A trailing squeegee rests on two small castors, which set how hard its rubbers press on the floor. This part holds the right-hand castor behind the squeegee's beam. Datum: the castor's swivel axis, at the height of the beam's top face.
- Beam: flat top; at the castor's x its rear edge is 59 mm ahead and its front edge 100 mm ahead.
- Beam threads, M6: one 13 mm inboard and 76 mm ahead, one 43 mm outboard and 87 mm ahead.
- Castor: upright M8 × 40 stem, whose height is set by turning it and locked with nuts; the wheel trails by 16 mm.
- Load: half of about 13 kg, so 64 N upward at the wheel.
- Constantly wet, with detergent.
- 300 a year.

The wheel pushes up behind the beam, so the bracket is a lever held by two screws. With the wheel trailing, its load acts about 98 mm behind them and bends the plate with 64 × 98 = 6.3 N m. Across the screw holes some 76 mm of 4 mm plate remain, which gives 31 MPa. That leaves room for jolts several times the static load.

Stainless 304 needs no paint that the detergent could lift. The outline is laser cut: wide over the beam, then narrowing to 42 mm across the castor's axis, so little stands out behind. The castor's hole is tapped M8, so turning the stem sets the height. The beam's screws pass 6.6 mm holes.

At the beam's front edge, on the outboard side, a lip 44 mm wide is bent up about 40 mm.

The model, in CadQuery:

```python
"""Right castor bracket. Ahead is -y and outboard is -x; the brief's datum lies at (-258, 290, 65)."""

import math
import cadquery as cq

CLEAR = {3: 3.4, 4: 4.5, 5: 5.5, 6: 6.6, 8: 9}  # clearance holes, ISO 273 medium
PLATE = 4
BLADE_T = 4
BEAM_CENTRE = -1145
BEAM_R = 1360
BEAM_TOP = 65
FRONT_BAND = 4
WALL_T = 3
CHANNEL = 20
CHANNEL_AT = FRONT_BAND + BLADE_T + WALL_T
BRACKET_AT = (10.2, 12.6)
TAIL_CASTOR = (258, 290)


def top_view(points, height):
    """A prism on the closed outline through (x, y) or (x, y, corner radius)."""
    prism = cq.Workplane("XY").polyline([p[:2] for p in points]).close().extrude(height)
    for x, y, radius in (p for p in points if len(p) == 3):
        prism = prism.edges(cq.selectors.NearestToPointSelector((x, y, height / 2))).fillet(radius)
    return prism


def on_beam(degrees):
    """A point over the middle of the squeegee's channel."""
    radius = BEAM_R + CHANNEL_AT + CHANNEL / 2
    angle = math.radians(degrees)
    return radius * math.sin(angle), BEAM_CENTRE + radius * math.cos(angle)


BRACKET_SCREWS = [on_beam(at) for at in BRACKET_AT]


def make_left_castor_bracket():
    x, y = TAIL_CASTOR
    front, top = 179, BEAM_TOP + PLATE
    sheet = (
        cq.Workplane("YZ", origin=(220, 0, 0))
        .polyline([
            (y + 20, BEAM_TOP), (front, BEAM_TOP), (front, 108),
            (front + PLATE, 108), (front + PLATE, top), (y + 20, top),
        ])
        .close()
        .extrude(110)
        .edges(cq.selectors.NearestToPointSelector((275, front, BEAM_TOP)))
        .fillet(2 * PLATE)
        .edges(cq.selectors.NearestToPointSelector((275, front + PLATE, top)))
        .fillet(PLATE)
    )
    outline = top_view([(276, 170), (320, 170), (320, 216, 8), (x + 16, y + 16, 12), (x - 16, y + 16, 12), (230, 200, 6), (276, 200, 3)], 120)
    plate_top = cq.Workplane("XY", origin=(0, 0, top))
    return (
        sheet.intersect(outline)
        .copyWorkplane(plate_top)
        .pushPoints(BRACKET_SCREWS)
        .hole(CLEAR[6], PLATE + 1)
        .copyWorkplane(plate_top)
        .pushPoints([TAIL_CASTOR])
        .hole(8, PLATE + 1)
    )


result = make_left_castor_bracket().mirror("YZ")
```
